Petrol must not reach the electrics or the cooler if the tank leaks. I want a partition round it, in the frame's left rear corner; one a machine, 60 a year.

Take the frame's centre line as x 0 with x to the left, the inside of its tail plate as y 0 with y forward, and its floor as z 0. The frame's left wall is at x 345 and meets the floor in a 6 mm inside radius. The plastic petrol tank fills x 27 to 325, y 6 to 162, up to z 438. An oil tank ends at x 0, and the cooler begins at y 175. The deck's underside is at z 446. The floor drains to the ground.

A 20 mm foam pad, squeezed by 6, steadies the tank's top against the partition. The frame is mild steel, 99 high; above it the body's tail leans back by 60. The body's left side has its inner face at x 345 too, and is 2 thick. It has an opening for the cooler's air at y 101 to 464, z 122 to 369, with a slotted grille on its outside.

The frame and the body above it close two sides, all but the grille on the left, so an L-shaped wall does most of the rest, and two flat pieces on its ends do what it would miss. All of it is 2 mm S235, laser-cut; the L is folded once and welded to floor and tail plate. One leg runs 169 mm forward from the tail plate, the other about 334 across to the frame's wall.

The long gap between the two tanks is 27 wide. The wall stands at x 11 to 13, which leaves 11 to the oil tank and 14 to the petrol tank. The 20 mm pad is squeezed into that 14, so it grips. Across the front it has 5 to the tank and 6 to the cooler.

It is 443 high, above the tank's top and 3 under the deck, so the body drops on without touching. Vapour or a stray spurt could pass that slit, and the wedge behind the wall where the body's tail leans away. A strip of closed-cell nitrile foam, 6 wide and 5 thick, stuck under the deck along the top edges of the L and both flat pieces, closes the slit; the edge sinks 2 into it. The wedge is 3 wide at the frame's top and 62 at the wall's. The wall can't reach into it, for the leaning tail would strike it as the body drops on. So a flat back shuts the wedge off: it runs across behind the petrol tank at y 0 to 2, from the leg at x 11 to 0.5 short of the body's left side. It has 4 to the tank, and the tail's foot passes 3 behind it. It is welded on, for a back 331 wide, folded up beside a leg of 169, would strike the press.

The grille is worse. Its opening runs on 66 behind the wall, and round a plain edge it would leave a slit 2.5 wide and 247 high, straight to the cooler. So a flat strip is welded to the wall's outer edge and runs back along the body's side, at x 342.5 to 344.5, as far as y 94. It covers those 66 and laps the plain sheet beyond them by 7, with 0.5 between the two. It has 17.5 to the tank and ends 2.6 short of the grille's screws. The cooler's air ways begin at y 210, so they stay open.

Back and strip begin at z 79, which is 20 below the frame's top, so what runs down outside the strip comes out on the drain's side. Their corners are welded all along and ground flush. The back is stitched to the tail plate's top edge from behind, with beads of 2, which leave 1 to the tail's foot. With the foam in place, and the stitched seams and the 0.5 between the wall's edge and the frame sealed, the wall keeps a leak running to the drain. The lower outer corner is rounded by 6 to sit in the frame's bend.

The part in OpenSCAD (millimetres):

```openscad
// Fuel wall. x and z are the brief's; y points rearward here, with the inside of the tail plate at 1735.

$fn = 96;

FRAME_W = 700;
FRAME_T = 5;
FRAME_BEND = 6;
FRAME_H = 104;
FRAME_Z = 472;
FLOOR = FRAME_Z + FRAME_T;
WALL = FRAME_W / 2 - FRAME_T;
REAR_TAIL = 1735;
SKIN = 2;
SKIN_BEND = 3;
DECK_Z = 925;
FUEL_WALL = [11, 1566];
STRIP_END = 1641;  // 7 past the grille's opening
FRAME_LAP = 20;    // down into the frame
eps = 0.01;

x = FUEL_WALL[0];
y = FUEL_WALL[1];
edge = WALL - 0.5;
foot = FRAME_H - FRAME_T - FRAME_LAP;
top = DECK_Z - SKIN - 3 - FLOOR;  // a foam strip under the deck closes the 3 above it

// A rectangle between two opposite corners, with the low one rounded.
module rounded_corner(low, high, radius) {
    hull() {
        translate([low[0] + radius, low[1] + radius]) circle(radius);
        polygon([[high[0], low[1]], high, [low[0], high[1]]]);
    }
}

// The section of the folded sheet.
module bent() {
    difference() {
        rounded_corner([x, y], [edge, REAR_TAIL], SKIN_BEND + SKIN);
        rounded_corner([x + SKIN, y + SKIN], [edge + eps, REAR_TAIL + eps], SKIN_BEND);
    }
}

// Rounds the sheet's low outer corner to clear the bend of the frame.
module frame_bend_cut() {
    translate([edge - FRAME_BEND, y + SKIN + eps, 0])
        rotate([90, 0, 0])
            linear_extrude(SKIN + 2 * eps)
                difference() {
                    translate([0, -eps]) square(FRAME_BEND + eps);
                    translate([0, FRAME_BEND]) circle(FRAME_BEND);
                }
}

// parts the petrol tank from the electrics and the cooler
module fuel_wall() {
    difference() {
        linear_extrude(top) bent();
        frame_bend_cut();
    }
    // two flat pieces, welded on
    translate([0, 0, foot])
        linear_extrude(top - foot) {
            // the back shuts off the leaning tail
            translate([x, REAR_TAIL - SKIN]) square([edge - x, SKIN]);
            // the strip covers the grille's opening
            translate([edge - SKIN, y]) square([SKIN, STRIP_END - y]);
        }
}

fuel_wall();
```
